Each side of a robot's forearm has an opening to close: one over a belt drive, one over moving leads. Two per arm, 600 a year.

Datum: the J5 axis on the forearm's flat side face; y runs to the elbow.
- Face outline: nose radius 49.7 about the datum, rear corners radius 20.7 about (176, ±36). On the belt side the face also runs out past the nose to a solid corner, radius 5.8 about (−40, 43.5).
- Nine M4 threads: (−45, 0), (10, ±44.6), (55, ±46.4), (145, ±50), (185.8, ±47.7).
- Belt side: a reducer flange 80 across stands 7 mm off the face at the datum. Its eight M3 screw heads, 5.5 across on a 71 mm circle, stand 10 mm off the face; the first lies 22.5° from the y axis. A pulley 23 across, at y = 131.7, stands 24 mm off it.
- Lead side: cables stand up to 25 mm off the face. A bearing 78 across stands 2 mm off it at the datum.
- A 1.5 mm sponge gasket must be squeezed to 1 mm, and no further.
- The forearm passes close to fixtures, so nothing may snag.
- Dust, splashes and knocks.

But for the solid corner, which can stay bare, the outline and screws are symmetrical about the forearm's centreline, so one casting fits both sides and one pattern serves all 600. A356 in sand gives a deep dish that stands knocks.

Walls are 4 mm. The dish is 29.5 mm high, so its ceiling stands 26.5 mm off the forearm's face with the gasket in: 2.5 mm over the pulley and 1.5 mm over the highest leads. Sand holds such a depth only to about ±0.8 mm, so in a dish 1 mm lower, with 0.5 mm over them, the leads could rub. Sides at 2° still draw from the sand, and a 15 mm edge radius slides off a fixture.

Screw heads sit in notches, on seats 8 mm above the rim. Sides at 12° would draw more easily, but a cap head, 7 mm across and 4 high, would stand out of them by 0.5 mm, and at the nose tip by 1.2 mm, where a fixture can catch it. At 2°, every head lies at least 0.8 mm inside. The seats are milled out through the side, as a round spot face would leave a lip only 0.4 mm thick there. Under each screw, a 7 mm land projects 1 mm from the rim. It passes through the gasket and stops the squeeze there.

The bosses near the nose would foul the reducer flange. A round relief, 81 mm across, is milled to 6.5 mm above the rim, where the flange reaches 6. Above the relief, the bosses at (10, ±44.6) stand beside the flange's screw heads. At 17 mm across the rim, like the others, they would pass them by only 0.8 mm, which the casting's tolerance and the play of the screws can use up. These two bosses are 16 mm across at the rim and pass by 1.3 mm, where tolerance and play take 0.8 and 0.25 mm. That leaves 3.5 mm of wall behind their notches.

The model, in CadQuery:

```python
"""Forearm cover. The origin lies on the J5 axis in the plane of the rim, 1 mm off the forearm's face.

x is the brief's y, toward the elbow; z points away from the forearm.
"""

import math
import cadquery as cq

COVER_WALL = 4
STOCK = 3
DRAFT = 1.5
GASKET = 1
LAND_D = 7
CLEAR = {3: 3.4, 4: 4.5, 5: 5.5, 6: 6.6, 8: 9, 10: 11}

FLANGE_D, FLANGE_T = 80, 7  # of the wrist's reducer
FORK_R = 51
FOREARM_HALF = 49
FOREARM_BACK = 198
FOREARM_H = 116
FOREARM_HUBS = [(0, 0, FORK_R), (FOREARM_BACK - 22, 22 - FOREARM_H / 2, 22), (FOREARM_BACK - 22, FOREARM_H / 2 - 22, 22)]
FOREARM_SCREW_Y, FOREARM_CORNER_SCREW, FOREARM_TIP_SCREW = (10, 55, 145), 50, -45


def polar(r, angle):
    return r * math.cos(math.radians(angle)), r * math.sin(math.radians(angle))


def lean(depth, draft=DRAFT):
    return abs(depth) * math.tan(math.radians(draft))


def outline(hubs, inset, z):
    """The lines and arcs of a band that is laid anticlockwise round hubs (u, v, radius)."""
    hubs, runs = [(cq.Vector(u, v, z), r - inset) for u, v, r in hubs], []
    for (c, r), (d, s) in zip(hubs, hubs[1:] + hubs[:1]):
        way = d - c
        turn = math.atan2(way.y, way.x) - math.acos((r - s) / way.Length)
        out = cq.Vector(math.cos(turn), math.sin(turn), 0)
        runs.append((c + out * r, d + out * s))
    edges = []
    for (a, b), (c, _) in zip(runs, runs[1:] + runs[:1]):
        edges += [cq.Edge.makeLine(a, b), cq.Edge.makeTangentArc(b, b - a, c)]
    return cq.Wire.assembleEdges(edges)


def slab(hubs, start, end, draft=DRAFT, edge=0, inset=0):
    """A drafted body from one height to another, with the upper edge rounded."""
    wires = [outline(hubs, inset, start), outline(hubs, inset + lean(end - start, draft), end)]
    body = cq.Workplane(obj=cq.Solid.makeLoft(wires, True))
    return body.faces(">Z").edges().fillet(edge) if edge else body


COVER_BOSS_R, NOTCH_D, SPOT_FACE, SCREW_INSET = 8.5, 9.5, 1.5, 5.5
FLANGE_BOSS_R = 8  # of the two bosses beside the reducer flange's screw heads
NOTCH_RUN = 14  # from a screw out past the wall
FOREARM_INSET = lean(FOREARM_HALF)
HEIGHT, COVER_DRAFT, EDGE, SEAT = 29.5, 2, 15, 8
RELIEF_D = FLANGE_D + 1  # milled free for the reducer's flange

# Direction square to the cover's long side
corner_x, corner_y, corner_r = FOREARM_HUBS[2]
SIDE_OUT = math.degrees(math.atan2(corner_y, corner_x)
                        + math.acos((FORK_R - corner_r) / math.hypot(corner_x, corner_y)))


def side_screw(x):
    """Where a screw sits on the long side, at y > 0."""
    nx, ny = polar(1, SIDE_OUT)
    return round((FORK_R - FOREARM_INSET - SCREW_INSET - x * nx) / ny, 1)


# Screws as (x, y, direction out through the wall)
corner_u, corner_v = polar(corner_r - FOREARM_INSET - SCREW_INSET, FOREARM_CORNER_SCREW)
corner_u, corner_v = round(corner_x + corner_u, 1), round(corner_y + corner_v, 1)
FOREARM_SCREWS = [*[(x, way * side_screw(x), way * SIDE_OUT) for x in FOREARM_SCREW_Y for way in (1, -1)],
                  *[(corner_u, way * corner_v, way * FOREARM_CORNER_SCREW) for way in (-1, 1)],
                  (FOREARM_TIP_SCREW, 0, 180)]
spots = [(x, y) for x, y, _ in FOREARM_SCREWS]


def notch(screw, r):
    """The hubs of a notch or boss that runs from a screw out through the wall."""
    x, y, angle = screw
    u, v = polar(NOTCH_RUN, angle)
    return [(x, y, r), (x + u, y + v, r)]


def boss_r(screw):
    """A boss's radius at the rim. The first two screws are those beside the reducer's flange."""
    return FLANGE_BOSS_R if screw in FOREARM_SCREWS[:2] else COVER_BOSS_R


skin = slab(FOREARM_HUBS, 0, HEIGHT, COVER_DRAFT, EDGE, FOREARM_INSET)
for screw in FOREARM_SCREWS:
    skin = skin.cut(slab(notch(screw, NOTCH_D / 2 + 0.1), SEAT + SPOT_FACE, HEIGHT + 1, -2))

room = slab(FOREARM_HUBS, -STOCK, HEIGHT - COVER_WALL, COVER_DRAFT, EDGE - COVER_WALL,
            FOREARM_INSET - lean(STOCK, COVER_DRAFT) + COVER_WALL / math.cos(math.radians(COVER_DRAFT)))
for screw in FOREARM_SCREWS:
    room = room.cut(slab(notch(screw, boss_r(screw) + lean(HEIGHT, 2)), HEIGHT, -STOCK - 1, 2))

# Lands under the screws pass through the gasket and set its squeeze
lands = cq.Workplane("XY").pushPoints(spots).circle(LAND_D / 2).extrude(-GASKET)
cover = skin.cut(room).union(lands)

# The screws' seats are milled out through the side, so that no thin lip is left
for screw in FOREARM_SCREWS:
    cover = cover.cut(slab(notch(screw, NOTCH_D / 2), SEAT, SEAT + SPOT_FACE, 0))

relief = cq.Workplane("XY", origin=(0, 0, -GASKET)).circle(RELIEF_D / 2).extrude(FLANGE_T + 0.5)
holes = (
    cq.Workplane("XY", origin=(0, 0, SEAT))
    .pushPoints(spots)
    .circle(CLEAR[4] / 2)
    .extrude(-(SEAT + GASKET + 0.1))
)

result = cover.cut(relief).cut(holes)
```
